In the engine bay of a mine drilling rig, one bracket carries the engine's air cleaner and an emergency stop button. Measure x outward from the rig's centreline and z up from the ground. The nearest support is a 60 mm square steel post, whose outer face is at x = 450. The cleaner weighs 3.5 kg and has two M8 threads in its back, at x = 500, z = 1,170 and 1,250; its weight hangs about 130 mm from its back. The button, in a box 68 mm across, has an M10 stud 10 mm long and belongs at x = 640, z = 1,065, where a hand may strike it with 300 N. The backs of both lie in one upright plane square across the rig, which meets the post's outer face 5 mm in front of its middle. A rail passes overhead at z = 1,326, and the hood's edge is at x = 725. The bay is hot, wet and shaken by the engine. 60 are needed a year.

Both items face the same way, so one flat plate does it, with no fold. I cut it from 6 mm S235, which welds easily to the post, and paint it.

The weld edge runs from z = 1,020 to 1,300. Beside the cleaner the plate is only 110 mm wide. Below, it reaches out to x = 690 for the button, and a sloping edge joins the two widths. The button sets the thickness: 300 N at 190 mm from the weld is 57 N m. If only the lowest 120 mm of the edge resists, that gives 57,000/(120 × 6²/6) = 79 MPa, well within S235.

The cleaner's screws pass 9 mm holes. The button's stud goes into a 10 mm hole for its thread. The free outer corners are rounded to 15 mm, since people reach past them.

The model, in CadQuery:

```python
"""Cleaner bracket, drawn lying flat: x is measured from the rig's centreline, y is the height above the ground, and z is the plate's thickness."""

import cadquery as cq

CLEAR = {3: 3.4, 5: 5.5, 6: 6.6, 8: 9, 10: 11, 12: 13.5, 16: 17.5, 20: 22}
FENDER_T = 6
CLEANER_BOLTS = [(500, 1170), (500, 1250)]
BAY_STOP = (640, 1065)
HOOD_POST = (60, 60, 6)
HOOD_POST_X = 420

edge = HOOD_POST_X + HOOD_POST[0] / 2

result = (
    cq.Workplane("XY")
    .polyline([(edge, 1020), (690, 1020), (690, 1110), (560, 1140), (560, 1300), (edge, 1300)])
    .close()
    .extrude(FENDER_T)
    .edges("|Z").edges(">X").fillet(15)
    .edges("|Z").edges(">Y").edges(">X").fillet(15)
    .faces(">Z").workplane(origin=(0, 0, 0))
    .pushPoints(CLEANER_BOLTS).hole(CLEAR[8])
    .pushPoints([BAY_STOP]).hole(10)
)
```
